On top of a servo motor sits a box that takes the power leads to an upright M40 receptacle. It stands on a bare metal flat, 72 x 60 mm, and is held by M4 screws on 54 x 46 mm, driven from above. Milled into that flat is a seat of 64.5 x 56.5 mm, 0.7 mm deep, for a 2 mm rubber gasket that should be squeezed to 1.5 mm.

The receptacle fits from inside. Its 44 mm square flange lies behind the wall with a 0.8 mm gasket, its M3 threads are on a 36 mm square, and its pins reach 10 mm below the flange's outer face. Under them, four 2.6 mm leads need room to lie coiled, at least 20 mm high. The box must be earthed through its mounting and keep out coolant. Volume: 4,000 a year.

A metal box can be earthed by its own foot, and with screw bosses in all four corners it is a natural die casting, in A380.

At 38 mm high with a 3.5 mm top, it leaves nearly 24 mm under the connector's pins for the coiled leads. The walls are 3.25 mm, with draft inside and out. The mounting screws run the full height through the corner bosses, in cored holes that narrow from 6.6 to 4.5 mm.

The underside is faced, then recessed by 0.8 mm over 64.5 x 56.5 mm. With the flat's 0.7 mm that makes the 1.5 mm for the gasket. Round the recess stays a rim about 1.1 mm wide, which lands metal on metal. It stops the squeeze at the right height and earths the box.

Four M3 holes in the top are countersunk and left bare, so their screws tie the connector's shell to earth too.

CAD program (CadQuery, mm):

```python
"""Connector box."""

import cadquery as cq

STOCK = 0.5  # left on the casting's underside, which is then faced to z = 0
CLEAR = {3: 3.4, 4: 4.5, 5: 5.5, 6: 6.6}  # clearance holes
BOX_W = 64.5
BOX_L = 56.5
BOX_H = 38
BOX_WALL = 3.25
BOX_TOP = 3.5
BOX_CORNER, BOX_FOOT, BOX_FOOT_H = 2.5, 1.25, 2
GASKET_CORNER = 6
BOX_RECESS = 0.8
BOX_SCREWS, BOX_BOSS_R, BOX_CORE_D = (54, 46), 5.2, 6.6
M40_D = 40
M40_HOLES = 36


def rounded(w, length, r):
    return cq.Sketch().rect(w, length).vertices().fillet(r).reset()


def box_room(w, length):
    """Inside of the box, which steps round a screw boss in each corner."""
    x, y = BOX_SCREWS[0] / 2 - BOX_BOSS_R, BOX_SCREWS[1] / 2 - BOX_BOSS_R
    quarter = [(w / 2, y), (x, y), (x, length / 2)]
    half = [*quarter, *[(-a, b) for a, b in quarter[::-1]]]
    corners = [*half, *[(-a, -b) for a, b in half]]
    inner = cq.selectors.BoxSelector((-x - 0.1, -y - 0.1, -1), (x + 0.1, y + 0.1, 1))
    return (
        cq.Sketch()
        .polygon([*corners, corners[0]])
        .vertices(-inner)
        .fillet(1.8)
        .reset()
        .vertices(inner)
        .fillet(BOX_BOSS_R)
        .reset()
    )


SINK_D = 6.8  # countersink for ISO 10642 M3


def connector_box_casting():
    base, ceiling = cq.Workplane("XY", origin=(0, 0, -STOCK)), BOX_H - BOX_TOP
    foot = base.placeSketch(
        rounded(BOX_W + 2 * BOX_FOOT, BOX_L + 2 * BOX_FOOT, BOX_CORNER + BOX_FOOT)
    ).extrude(BOX_FOOT_H + STOCK, taper=15)
    room = (
        base.placeSketch(box_room(BOX_W - 2 * BOX_WALL, BOX_L - 2 * BOX_WALL))
        .extrude(ceiling + STOCK, taper=1.7)
        .faces(">Z")
        .edges()
        .fillet(0.6)
    )
    opening = cq.Solid.makeCone(M40_D / 2 + 0.25, M40_D / 2 + 0.55, BOX_TOP, pnt=cq.Vector(0, 0, ceiling))
    core = cq.Solid.makeCone(BOX_CORE_D / 2, CLEAR[4] / 2, BOX_H + STOCK)
    return (
        base.placeSketch(rounded(BOX_W, BOX_L, BOX_CORNER))
        .extrude(BOX_H + STOCK, taper=1)
        .faces(">Z")
        .edges()
        .fillet(0.8)
        .union(foot)
        .cut(room)
        .cut(opening)
        .copyWorkplane(base)
        .rarray(*BOX_SCREWS, 2, 2)
        .eachpoint(lambda loc: core.moved(loc), True, combine="cut")
    )


stock = cq.Workplane("XY").rect(2 * BOX_W, 2 * BOX_L).extrude(-2 * STOCK)
recess = cq.Workplane("XY").placeSketch(rounded(BOX_W, BOX_L, GASKET_CORNER)).extrude(BOX_RECESS)

result = (
    connector_box_casting()
    .cut(stock)
    .cut(recess)
    .copyWorkplane(cq.Workplane("XY", origin=(0, 0, BOX_H)))
    .rarray(M40_HOLES, M40_HOLES, 2, 2)
    .cskHole(CLEAR[3], SINK_D, 90, depth=BOX_TOP + 1)
)
```
